- Holds a ball bearing's outer ring in an aluminium plate inside a robot joint, so that the motor shaft can't move along its axis.
- Bearing: outside Ø72. Its outer ring's face is flat from about Ø67 to Ø72, and stands 0.2 mm proud of the floor round it.
- That floor is a recess of Ø92.6 in the plate.
- Inside, a shaft collar of Ø61 turns at up to 3,250 rpm.
- The motor's fixed windings begin 7 mm from the bearing's face.
- Thrust against the retainer: about 510 N, at the joint's peak torque.
- Clean and dry, near a warm motor. Two joints of this size in each robot: 400 a year.

The retainer has to press on a strip barely 2.5 mm wide without touching the collar. A flat ring does that: bore Ø68, which overlaps the bearing by 2 mm and clears the collar by 3.5 mm, and outside Ø92 to drop into the recess.

It is laser cut from 3 mm S355, then drilled, countersunk and zinc plated. Six M3 countersunk screws on Ø82 keep their heads out of the motor's space. The heads also stay 1.6 mm clear of the bearing's edge and of the ring's rim.

Each screw takes 510 / 6 = 85 N of thrust. The bearing pushes 6 mm inside the screws. Once they are tight the ring's rim rests on the floor, so the thrust only bends the ring across those 6 mm: 85 × 6 = 510 Nmm at each screw, on about 39 mm of ring beside its hole, and 6 × 510 / (39 × 3²) = 9 MPa.

The clamping bends it more. Because the bearing stands 0.2 mm proud, the screws clamp the bearing before the ring can touch the floor. They then dish the ring until its rim is down, 0.2 mm over 11 mm. That puts about 2.7 kN on the bearing, five times the thrust, and 206,000 × 0.2 / 11 × 1.5 / 34 = 165 MPa on the bore. With screws tightened to 2 kN each, the rest adds about 80 MPa across the ring at the screws. S355 yields at 355 MPa.

CAD program (build123d, mm):

```python
"""Large bearing retainer."""

import math
from functools import cache
from types import SimpleNamespace
from build123d import *

HEAVY = SimpleNamespace(name="Heavy", d=12.5, wires=8, wire_d=3, lay_r=4, lay_step=45, signal_r=0)  # four wires of 3.3 mm2 a pole, as far as the elbow
LIGHT = SimpleNamespace(name="Light", d=10, wires=4, wire_d=2.8, lay_r=2.8, lay_step=62, signal_r=2.2)  # two wires of 2.5 mm2 a pole, for the wrists
LARGE_SOCKETS = {"tube": (-45, 21, 90), "branch": (53, 7, 90), "wrists": (-24, 46, 0), "motor": (0, -56.5, 0), "tube signals": (-56, 21, 90), "branch signals": (49, 24, 0),
                 "brake": (-42, -42, 0), "winding": (44, -42, 0), "read head": (25, 42, 0)}
SMALL_SOCKETS = {"tube": (-28, 13, 90), "branch": (31, 4, 90), "motor": (0, -35, 0), "tube signals": (-15, 29, 0), "branch signals": (27, 16, 0),
                 "brake": (-22, -29, 0), "winding": (22, -29, 0), "read head": (17, 31, 0)}
LARGE_COLUMNS, SMALL_COLUMNS = {"tube": 4, "branch": 4, "wrists": 2, "motor": 6}, {"tube": 2, "branch": 2}  # Mega-Fit sockets of two rows, 23 A a pin
MEGA_FIT = (15, 24)
MICRO_FIT = (10, 18)
LARGE = SimpleNamespace(
    name="Large", radius=102, nose_r=102, nose=24, wall=6, top=240, axis=100, mouth=114, branch_r=96, blend=6,
    bulge_r=92, bulge=32, rim_z=204, rim_slope=13, cap_edge=20, clamp_w=20, clamp_r=99,
    # counterbores for the cap's legs, and the screw holes through the legs
    cap_seat_d=6.8, cap_hole_d=3.6,
    # V-rim, spigot and dowel under the clamp
    neck_r=80, vee_r=84.5, vee_tip=3.2, pilot_r=56, clamp_screw=(6, 25), clamp_screw_r=91.5, clamp_seat=10, dowel=(12, 20), dowel_r=69, play=0.1,
    # strain-wave unit, size 45
    size=45, ratio=160, gear_r=95, gear_face=10, gear_ring=34, gear_end=72, hat=8, output_r=78, spline_r=58, wave_w=22,
    ring_screw=(6, 60), ring_screws=18, ring_screw_r=87.5, output_screw=(8, 25), output_screw_r=68, seal_w=8,
    # motor, shaft and bearings
    adapter_end=82, bulkhead=96, sleeve_r=73, stator_r=66, stator=(88, 134), rotor_r=42, rear=(140, 156),
    bearing=("6811", 55, 72, 9), pilot_bearing=("6810", 50, 65, 7), tail_bearing=("6707", 35, 44, 5), shaft_bore=42, tube=(38, 3.5), tube_metal=("aluminium 6061-T6", "aluminium"),
    # circlip DIN 471 (thick, back, lug), its groove (diameter, width) and its recess in the wave generator (diameter, depth)
    circlip=(2, 5.2, 7), circlip_groove=(49, 2.15), circlip_recess=(68, 6),
    # brake, encoders and board
    brake_r=48, brake_h=20, brake_screw=(4, 30), brake_screw_r=43, lead_r=44, lead_w=40, wire_d=2.8, motor_plug=MEGA_FIT,
    pillar_r=74, pillar_d=10, pillar_spigot_d=7, pillar_screw=(4, 70), rib=(13, 80), shim_d=62, ring_lip=0, set_screw_angle=180,
    encoder_r=33, board_r=68, board_hole=21, post_r=55, post=30, sockets=LARGE_SOCKETS, columns=LARGE_COLUMNS, harness=HEAVY, tube_socket="tube", clip_r=29, clip_h=15,
    rated=819, peak=1147, speed=120, motor="2.3 kW, 6.8 Nm at 3250 rpm", brake_nm=8, grams=dict(gear=6930, stator=2000, rotor=700, brake=650))
MEDIUM = SimpleNamespace(
    name="Medium", radius=91, nose_r=91, nose=22, wall=6, top=213, axis=90, mouth=105, branch_r=78, blend=5,
    bulge_r=84, bulge=14, rim_z=172, rim_slope=10, cap_edge=18, clamp_w=20, clamp_r=80,
    # counterbores for the cap's legs, and the screw holes through the legs
    cap_seat_d=6.5, cap_hole_d=3.4,
    # V-rim, spigot and dowel under the branch's clamp
    neck_r=60, vee_r=64.5, vee_tip=3.2, pilot_r=42, clamp_screw=(6, 25), clamp_screw_r=72, clamp_seat=10, dowel=(8, 16), dowel_r=52, play=0.1,
    # strain-wave unit, size 40
    size=40, ratio=120, gear_r=85, gear_face=10, gear_ring=31, gear_end=64, hat=8, output_r=70, spline_r=52, wave_w=19,
    ring_screw=(6, 55), ring_screws=12, ring_screw_r=79, output_screw=(8, 25), output_screw_r=61, seal_w=8,
    # motor, shaft and bearings
    adapter_end=73, bulkhead=87, sleeve_r=66, stator_r=58, stator=(77, 115), rotor_r=36, rear=(121, 133),
    bearing=("6808", 40, 52, 7), pilot_bearing=("6807", 35, 47, 7), tail_bearing=("6705", 25, 32, 4), shaft_bore=29, tube=(27, 3), tube_metal=("aluminium 6061-T6", "aluminium"),
    # circlip DIN 471, its groove and its recess
    circlip=(1.75, 4.1, 5.7), circlip_groove=(35, 1.85), circlip_recess=(50, 4),
    # brake, encoders and board
    brake_r=45, brake_h=20, brake_screw=(4, 25), brake_screw_r=40, lead_r=36, lead_w=40, wire_d=2.8, motor_plug=MEGA_FIT,
    pillar_r=74, pillar_d=10, pillar_spigot_d=7, pillar_screw=(4, 70), rib=(13, 80), shim_d=45, ring_lip=0, set_screw_angle=180,
    encoder_r=33, board_r=68, board_hole=21, post_r=55, post=30, sockets=LARGE_SOCKETS, columns=LARGE_COLUMNS, harness=LIGHT, tube_socket="wrists", clip_r=29, clip_h=13,
    rated=380, peak=700, speed=120, motor="1.1 kW, 4.2 Nm at 2500 rpm", brake_nm=6, grams=dict(gear=5090, stator=1300, rotor=520, brake=560))
SMALL = SimpleNamespace(
    name="Small", radius=55, nose_r=51, nose=34, wall=5, top=180, axis=90, mouth=76, branch_r=50, blend=4,
    bulge_r=0, bulge=0, rim_z=132, rim_slope=20, cap_edge=15, clamp_w=16, clamp_r=51,
    # counterbores for the cap's legs, and the screw holes through the legs
    cap_seat_d=6.5, cap_hole_d=3.4,
    # V-rim, spigot and dowel under the clamp
    neck_r=37.5, vee_r=41, vee_tip=2.4, pilot_r=26, clamp_screw=(4, 16), clamp_screw_r=46, clamp_seat=7, dowel=(5, 12), dowel_r=32, play=0.08,
    # strain-wave unit, size 20
    size=20, ratio=100, gear_r=45, gear_face=7, gear_ring=19, gear_end=37, hat=6, output_r=35.5, spline_r=26, wave_w=11,
    ring_screw=(3, 35), ring_screws=12, ring_screw_r=41, output_screw=(4, 20), output_screw_r=30.5, seal_w=6,
    # motor, shaft and bearings
    adapter_end=46, bulkhead=56, sleeve_r=39, stator_r=35, stator=(49, 83), rotor_r=21, rear=(88, 99),
    bearing=("6806", 30, 42, 7), pilot_bearing=("6805", 25, 37, 7), tail_bearing=("6703", 17, 23, 4), shaft_bore=20, tube=(18, 1.5), tube_metal=("stainless steel 304", "stainless steel"),
    # circlip DIN 471, its groove and its recess
    circlip=(1.2, 3.1, 4.6), circlip_groove=(25.6, 1.3), circlip_recess=(37, 2.5),
    # brake, encoders and board
    brake_r=30, brake_h=16, brake_screw=(3, 20), brake_screw_r=26, lead_r=25, lead_w=16, wire_d=1.8, motor_plug=MICRO_FIT,
    pillar_r=45.5, pillar_d=7, pillar_spigot_d=5, pillar_screw=(3, 60), rib=(10, 62), shim_d=35, ring_lip=1, set_screw_angle=165,
    encoder_r=17.5, board_r=41.5, board_hole=10, post_r=36, post=25, sockets=SMALL_SOCKETS, columns=SMALL_COLUMNS, harness=LIGHT, tube_socket="tube", clip_r=16, clip_h=17,
    rated=64, peak=107, speed=240, motor="400 W, 0.9 Nm at 4200 rpm", brake_nm=1.2, grams=dict(gear=810, stator=420, rotor=130, brake=200))
ELBOW_RIM = SimpleNamespace(name="Elbow", clamp_w=20, clamp_r=90, neck_r=70, vee_r=74.5, vee_tip=3.2, pilot_r=50, clamp_screw=(6, 25), clamp_screw_r=82, clamp_seat=10, dowel=(10, 20), dowel_r=61, play=0.1)
LARGE.rim, MEDIUM.rim, SMALL.rim = LARGE, ELBOW_RIM, SMALL
FLANK = 30  # of the V-rims, from the mating face
SEAM = 1
HUB = 6
RETAINER_T = 3
RETAINER_W = 10
CIRCLIP_PLAY = 0.1
ENCODER_H, CHIP_H, AIR_GAP = 5, 0.9, 0.4  # a magnet ring on its hub, the chip under the board, and the gap over each ring
SHIM_T = 1  # the middle of a set from 0.2 to 1.8 in steps of 0.1; each gap is set with a feeler gauge
READ_HEAD = (14, 20, 4)
BOARD_T = 1.6
BOARD_ROOM = 20
for j in (LARGE, MEDIUM, SMALL, ELBOW_RIM):
    j.face = j.clamp_w / 2 + SEAM  # from a housing's end to the mating plane
    j.vee_root = j.vee_tip + (j.vee_r - j.neck_r) * math.tan(math.radians(FLANK))
for j in (LARGE, MEDIUM, SMALL):
    j.hub_z, j.flange_groove, j.adapter_groove = j.gear_face + HUB, j.gear_face + 1, j.gear_end - HUB + 1.8
    j.wave_z, j.pilot_z, j.front_z = j.hub_z + 1, j.hub_z - j.pilot_bearing[3], j.adapter_end - RETAINER_T - j.bearing[3]
    j.wave_d, j.brake_d, j.encoder_d, j.rotor_d, j.collar_d = j.pilot_bearing[1] + 2, j.bearing[1] - 2, j.bearing[1] - 5, j.bearing[1] + 3, j.bearing[1] + 6
    j.circlip_z = j.wave_z + j.circlip_recess[1] - CIRCLIP_PLAY - j.circlip_groove[1]
    j.board_z = j.rear[1] + j.post
    j.plate_z = j.board_z + BOARD_T + BOARD_ROOM
    j.motor_ring_z, j.output_ring_z = j.board_z - CHIP_H - AIR_GAP - j.ring_lip - ENCODER_H, j.plate_z - SHIM_T - READ_HEAD[2] - AIR_GAP - ENCODER_H
    j.output_seat, j.tube_r = j.output_screw[0] + 1 - j.face, j.tube[0] / 2 - j.tube[1]
CLEAR = {3: 3.4, 4: 4.5, 5: 5.5, 6: 6.6, 8: 9, 10: 11, 12: 13.5, 16: 17.5}
DOWN = (Align.CENTER, Align.CENTER, Align.MAX)


def chamfered(points):
    """Corners (u, v) or (u, v, chamfer), with the chamfers cut."""
    out = []
    for before, here, after in zip(points[-1:] + points[:-1], points, points[1:] + points[:1]):
        if len(here) == 2:
            out.append(here)
            continue
        for other in (before, after):
            share = here[2] / math.dist(here[:2], other[:2])
            out.append((here[0] + (other[0] - here[0]) * share, here[1] + (other[1] - here[1]) * share))
    return out


def outline(points, plane=Plane.XZ, radii=None):
    """A sketch through the corners; radii rounds those whose index it names."""
    corners = chamfered(list(points))
    if sum(a[0] * b[1] - a[1] * b[0] for a, b in zip(corners, corners[1:] + corners[:1])) < 0:
        corners.reverse()
    with BuildSketch(plane) as sketch:
        Polygon(*corners, align=None)
        for index, radius in (radii or {}).items():
            fillet(sketch.vertices().sort_by_distance((*points[index][:2], 0))[0], radius)
    return sketch.sketch


def ring(inner, outer, z0, z1):
    """The section of a plain ring about z."""
    return outline([(inner, z0), (outer, z0), (outer, z1), (inner, z1)])


def polar(radius, angle):
    return radius * math.cos(math.radians(angle)), radius * math.sin(math.radians(angle))


def circle(radius, count, start=0):
    return [polar(radius, start + 360 * k / count) for k in range(count)]


def facing(at, normal):
    """A place on a face, with z along the face's outward normal."""
    return Location(Plane(at, z_dir=normal))


def on_top(points, z):
    return [facing((x, y, z), (0, 0, 1)) for x, y in points]


def drill(places, d, depth):
    with Locations(*places):
        Cylinder(d / 2, depth, align=DOWN, mode=Mode.SUBTRACT)


def countersink(places, d):
    """Seats for ISO 10642 heads."""
    with Locations(*places):
        Cone(d / 2, 1.12 * d, 0.62 * d, align=DOWN, mode=Mode.SUBTRACT)


def retainer_screw_points(j):
    return circle((j.bearing[2] + RETAINER_W) / 2, 4 if j is SMALL else 6)


def bearing_retainer(j):
    """Clamps the bearing's outer ring in the plate, against the shaft's thrust; z = 0 is the face on the bearing, and the screw heads sink into the other"""
    seat, places = j.bearing[2] / 2, on_top(retainer_screw_points(j), RETAINER_T)
    with BuildPart() as part:
        revolve(ring(seat - 2, seat + RETAINER_W, 0, RETAINER_T), Axis.Z)
        drill(places, CLEAR[3], RETAINER_T)
        countersink(places, 3)
    return part.part


@cache
def make_large_bearing_retainer():
    return bearing_retainer(LARGE)


result = make_large_bearing_retainer()
```
